- Stands inside each top corner of a plywood case. It ties the two walls together and takes one corner screw of the control panel.
- Datum: the walls' inner corner, level with their top edges, where the panel lies.
- Panel screw: M5 x 12 from above, 4.5 mm from both walls, through 3 mm of panel.
- Wall screws: one M4 x 20 through each wall, 14.5 mm from the corner and 12 mm down. Each passes 11.5 mm of wall and fittings first.
- One corner also takes the M4 screw of the earth wire for the case's metal fittings, reached from inside the case.
- Room: 21 mm along each wall and 28 mm down, where rivets end.
- Loads: screw tightening and knocks on the panel. The heavy works stand on the floor.
- 1600 a year, all alike.

Four threads in three directions call for a solid block, and earthing calls for metal. I saw it from 20 mm square aluminium 6061-T6 bar, 24 mm long, so only the holes need machining.

The M5 thread runs right through and leaves 2 mm of metal towards each wall, where the plywood backs it. The panel screw has 9 mm in it. The wall screws reach 8.5 mm in, so their M4 threads are 10 mm deep, with the drill going to 12 mm. At 14.5 mm from the corner the two blind holes stop short of each other.

The earth screw's thread is in an inner face, 19 mm down. That is 7 mm below the wall screws' row, so the holes miss each other. Every block gets this thread, so there is one part for all corners. It is tumbled and left bare, so screws and earth wire touch metal.

CAD program (FreeCAD, mm):

```python
"""Corner block."""

import FreeCAD as App
import Part
from FreeCAD import Vector

PANEL_Z = 345  # floor to the panel's face
PLY = 9
EDGE_T = 1.5
PANEL_T = 3
WALL_TOP = PANEL_Z - PANEL_T
INSIDE = EDGE_T + PLY
RIM_ROW = WALL_TOP - 12
BLOCK, BLOCK_H, BLOCK_SCREW, BLOCK_THREAD, BLOCK_DRILL = 20, 24, 14.5, 10, 12
BLOCK_EARTH = (BLOCK, 12, -19)  # the screw that earths the case's frame
SCREW_IN = 15
BLOCK_TOP_SCREW = SCREW_IN - INSIDE


def on_both_faces(places):
    """Places on the two outer faces of a corner, with z pointing out."""
    return [at for a, z in places for at in ((Vector(a, 0, z), Vector(0, -1, 0)), (Vector(0, a, z), Vector(-1, 0, 0)))]


block = Part.makeBox(BLOCK, BLOCK, BLOCK_H, Vector(0, 0, -BLOCK_H))
block = block.cut(Part.makeCylinder(2.5, BLOCK_H, Vector(BLOCK_TOP_SCREW, BLOCK_TOP_SCREW, -BLOCK_H)))
for at, out in [*on_both_faces([(BLOCK_SCREW, RIM_ROW - WALL_TOP)]), (Vector(*BLOCK_EARTH), Vector(1, 0, 0))]:
    block = block.cut(Part.makeCylinder(2, BLOCK_THREAD, at, out * -1))
    block = block.cut(Part.makeCylinder(1.65, BLOCK_DRILL, at, out * -1))

result = block
Part.show(result)
```
